A gear guard is open toward the big wheel. Between that wheel and the machine's side wall an opening is left through which a hand could reach the pinion. It must be closed.

Measure x from the pinion's axis toward the wheel's axis, and depth from the mounting face on the side wall into the machine.
- Existing guard: 154 wide, centred on the axis, its front edges at x = 59.
- Pinion: hub 110 across, from a depth of 35 inward; teeth 132 across, from a depth of 57 inward.
- The wheel's outer face passes at a depth of 60; gaps to it may be 10 mm at most.
- Mounting face: M6 threads at x = 92, 30 to either side.
- No load but a leaning hand. Dust and spatter.
- 240 pieces a year.

The part has two bends: one between a panel across the opening and a foot on the mounting face, the other between the panel and a lip along its free edge. The sheet is 2 mm DC01, laser-cut, stiff enough for a leaning hand over so short a panel.

The panel is as wide as the guard, 154, and stands at x = 61 to 63. That is 2 mm in front of the guard's edges, so the two never have to fit each other, and 6 mm clear of the hub. It reaches 52 mm into the machine and so stops 8 mm short of the wheel's face, inside the 10 allowed, and 5 mm short of the pinion's teeth.

The panel alone wouldn't keep fingertips out of the mesh: the teeth reach to x = 66, 3 mm past it, and an 8 mm slot must lie at least 20 mm from them (ISO 13857). So the lip runs parallel to the foot, out to x = 86. The lip keeps the 8 mm to the wheel and ends 1 mm short of the M6 screws' 10 mm heads.

The foot points away from the pinion, toward the wheel's axis, where the threads are. Its two 6.6 mm holes for M6 give some play to line the panel up.

The part in CadQuery (millimetres):

```python
"""Hood front. Shuts the guard between wheel and side wall. x points away from the wheel, so the brief's x is -x here; the mounting face is at z = 129, and depth runs toward -z."""

import cadquery as cq

SIDES = (-1, 1)
HOOD_T = 2
HOOD_R = 77
HOOD_FRONT = 59
HOOD_L = 129
HOOD_FOOT = 27
HOOD_SCREWS = [(-HOOD_R - 15, s * 30) for s in SIDES]
HOOD_FRONT_Z = 77
HOOD_LIP = 86  # the lip's edge, 20 from the pinion's teeth and 1 from the screws' heads
CLEAR = {4: 4.5, 5: 5.5, 6: 6.6, 8: 9, 10: 11, 12: 13.5, 16: 17.5}  # ISO 273

t = HOOD_T
x = -HOOD_FRONT - t  # the web's outer face
front = (
    cq.Workplane("XZ")
    .polyline([
        (-HOOD_LIP, HOOD_FRONT_Z),
        (x, HOOD_FRONT_Z),
        (x, HOOD_L),
        (-HOOD_R - HOOD_FOOT, HOOD_L),
        (-HOOD_R - HOOD_FOOT, HOOD_L - t),
        (x - t, HOOD_L - t),
        (x - t, HOOD_FRONT_Z + t),
        (-HOOD_LIP, HOOD_FRONT_Z + t),
    ])
    .close()
    .extrude(HOOD_R, both=True)
    # bends, inside then outside
    .edges("|Y and >>X[-2]").fillet(t)
    .edges("|Y and >X").fillet(2 * t)
    .copyWorkplane(cq.Workplane("XY", origin=(0, 0, HOOD_L)))
    .pushPoints(HOOD_SCREWS)
    .hole(CLEAR[6])
)

result = front
```
